A common-mode choke has to stand on a circuit board, and its eight stiff leads must meet the board's holes. Design what goes between them.

Take the choke's axis as datum. The ring core is 40 mm outside and 24 inside. Its four windings add 3 mm on the underside and leave 3 mm gaps at 45, 135, 225 and 315 degrees. The core's underside sits 10 mm above the board. Leads are 2.2 mm wire; the board's holes are 2.5 mm wide and lie at (±17, ±13) and (±6, ±20.5). Some leads cross under the core before they go down, so they need room there.

The choke weighs about 120 g and carries 13 A a line, at up to 800 V. The leads are soldered with the part in place. Make 40,000 a year.

Eight leads have to drop into the board together, so the part is first of all a floor with holes: a disc 48 mm across and 1.5 thick, with holes in the board's pattern. Straight 2.8 mm holes would give the 2.2 mm wire 0.6 mm of play, which is too much: a lead could stand 0.3 mm off its place, and the board's 2.5 mm holes allow only 0.15. So the floor's holes are funnels, which narrow from 2.8 mm at the top to 2.3 mm at the underside; there a lead is at most 0.05 mm off.

The core must not rest on its windings. Four ribs, 1.5 mm thick and 8 long at the foot, rise through the 3 mm gaps between them and touch the core itself, 10 mm above the board. Between the windings' underside, at 7 mm, and the floor there remain 5.5 mm, enough for a 2.2 mm lead to cross.

I choose glass-filled PBT, grade V0: it insulates, resists flame, and keeps its shape beside soldered joints. 40,000 a year suit an injection mould. Floor, ribs and holes all open along one axis, so a plain two-plate tool does, with 1 degree of draft and 0.5 mm fillets at the ribs' feet.

CAD program (CadQuery, mm):

```python
"""Filter base. Its floor holds the eight leads to their pattern; four ribs carry the core between the windings."""

import cadquery as cq

FILTER_CORE = (40, 24, 16)
FILTER_BASE_D, FILTER_WALL, FILTER_SEAT = 48, 1.5, 10  # the core's seat above the board
FILTER_LEADS = 2.5, [(x, s * z) for x, z in ((-17, 13), (-6, 20.5), (6, 20.5), (17, 13)) for s in (-1, 1)]  # start and finish of each sector

outside, bore, _ = FILTER_CORE

ribs = (
    cq.Sketch()
    .parray((outside + bore) / 4 + 1, 45, 360, 4)
    .rect((outside - bore) / 2, FILTER_WALL)
    .reset()
    .vertices()
    .fillet(0.6)
)

# The edges at which the ribs rise from the floor
roots = cq.selectors.BoxSelector(
    (-outside / 2, -outside / 2, FILTER_WALL - 0.01),
    (outside / 2, outside / 2, FILTER_WALL + 0.01),
    boundingbox=True,
)

# Funnels, 2.3 wide at the floor's underside and 2.8 at its top
leads = (
    cq.Workplane("XY")
    .pushPoints(FILTER_LEADS[1])
    .circle(FILTER_LEADS[0] / 2 - 0.1)
    .extrude(FILTER_WALL, taper=-9.5)
)

base = (
    cq.Workplane("XY")
    .circle(FILTER_BASE_D / 2)
    .extrude(FILTER_WALL, taper=1)
    .union(
        cq.Workplane("XY", origin=(0, 0, FILTER_WALL))
        .placeSketch(ribs)
        .extrude(FILTER_SEAT - FILTER_WALL, taper=1)
    )
    .edges(roots)
    .fillet(0.5)
    .cut(leads)
)

result = base
```
